In the left flank of a robot's white ASA body shell is a four-cornered opening, which this panel closes against rain while forming a wedge-shaped recess: level at the front edge and at least 10 mm deep toward the rear. Seen on the flank, from a datum under the drive axle (rearward, up, mm), the corners are (128, 331), (424, 337), (500, 162) and (236, 158), rounded to 10 mm. The panel seats on the shell's flat inner face, with 30 mm of free depth behind it. It carries no load beyond its own weight in 3 g shocks, stands in full sun, and is needed 100 times a year.

A shallow skin with one good face, a hundred a year, suits thermoforming: the tool is cheap, and the router trims the edge. I use ASA, as the shell does. It stands sunlight, matches the colour and bonds to the shell.

A flat flange, 11 mm wide, runs round the opening behind the shell. The opening's edge is about 930 mm long, so the bond covers some 100 cm², far more than the panel's weight needs, and it seals without a gasket.

From the front edge one plane slopes inward to almost 12 mm below the flange's face near the upper rear corner. The top, rear and bottom walls climb back at only 20 to 24°, so the sheet leaves its tool freely and thins little. The inner corners have 18 mm radii for the same reason. With its 3 mm wall the panel reaches almost 15 mm behind the shell's inner face, half the free depth.

The part in build123d (millimetres):

```python
"""Left flank panel."""

import functools
import math
from build123d import *

WALL = 3.0
RECESS = [(128, 331), (424, 337), (500, 162), (236, 158)]  # rearward, up the flank: x and y here
RECESS_FLOOR = [(400, 309, 12), (452, 190, 11)]  # x, y, depth of its two rear corners
RECESS_R, RECESS_FLANGE = 10, 11


def outline(points, r=0):
    """A face through (x, y) or (x, y, corner radius)."""
    face = Face(Wire.make_polygon([p[:2] for p in points]))
    face = face if face.normal_at().Z > 0 else -face
    for p in points:
        if radius := p[2] if len(p) > 2 else r:
            face = face.fillet_2d(radius, [min(face.vertices(), key=lambda v: math.dist((v.X, v.Y), p[:2]))])
    return face


def grown(face, by):
    return Face(face.outer_wire().offset_2d(by))


def block(x0, x1, y0, y1, z0, z1, mode=Mode.ADD):
    with Locations((x0, y0, z0)):
        Box(x1 - x0, y1 - y0, z1 - z0, align=Align.MIN, mode=mode)


def dish(inset):
    """The recess of the left flank, sunk below z = 0."""
    rim = [Vector(y, z, 0) for y, z in RECESS]
    high, low = (Vector(y, z, -depth) for y, z, depth in RECESS_FLOOR)
    with BuildPart() as p:
        block(20, 620, 80, 420, -40, 14)
        for a, b, c in ((rim[0], high, rim[3]), (rim[0], rim[1], high), (rim[1], rim[2], high), (rim[2], rim[3], low)):
            normal = (b - a).cross(c - a).normalized()
            normal *= math.copysign(1, normal.Z)
            split(bisect_by=Plane(a - normal * inset, z_dir=normal))
        fillet([e for e in p.edges() if e.center().Z < 13.9 and 21 < e.center().X < 619 and 81 < e.center().Y < 419], 18 + inset)
        block(20, 620, 80, 420, -inset, 20)
    return p.part


def flank_panel_outline():
    return grown(outline(RECESS, RECESS_R), RECESS_FLANGE)


@functools.cache
def make_left_flank_panel():
    """The recess would lock the shell on its forming tool, so it is a bonded panel.

    It lies flat: x runs rearward and y up the flank, both from the datum under the drive axle; z = 0 is the shell's inner face, and +z points out of the robot.
    """
    with BuildPart() as p:
        add(dish(WALL))
        add(dish(0), mode=Mode.SUBTRACT)
        extrude(flank_panel_outline(), 30, both=True, mode=Mode.INTERSECT)
    return p.part


result = make_left_flank_panel()
```
